- Grips two battery cells in an open cradle, so that they slide in and out by hand without a latch.
- Cells: 6.6 g each, side by side, 6.2 mm wide with top edges rounded by 1.2 mm. They enter from the rear.
- Datum: the plane of the cells' tops. A fixed roof lies 2.2 mm above it at mid-length and slopes 3°, closer toward the front.
- Under the roof, two cross lips stand 12.0 mm apart and end 0.4 mm above the cells; the side rails are 13.9 mm apart.
- Hold each cell to the rear against 50 times its weight: 3.2 N.
- It is dragged along its length at every battery change.
- 40,000 a year.

Friction has to do the holding, so the pad must stay squeezed along its whole length under the sloping roof. Firm closed-cell foam does that, and a steel-rule die cuts it from sheet with adhesive on one face.

At 3 mm thick it is squeezed by 0.8 mm in the middle, about 27 %, and by 0.5 to 1.1 mm from rear to front. The cells therefore enter easily and tighten as they go in. With foam of about 130 kPa at that squeeze, on some 12 × 4.5 mm of each cell, the press is 7 N. I expect 4 to 9 N of grip, above the 3.2 N asked; that is to be tested.

The plan is 12.4 × 14.3 mm, 0.4 mm over the space each way. The pad wedges between lips and rails, which take the drag that would otherwise peel the adhesive.

The part in build123d (millimetres):

```python
"""Cell pad, as cut and not yet squeezed, with X along the cells.

Z = 0 is its bare face toward the cells, not the plane of their tops; the adhesive face is on top, against the roof.
"""

from build123d import *

GRIP_L = 12.4
GRIP_W = 14.3
GRIP_T = 3
FOAM_R = 0.8

with BuildPart() as pad:
    with BuildSketch():
        RectangleRounded(GRIP_L, GRIP_W, FOAM_R)
    extrude(amount=GRIP_T)

result = pad.part
```
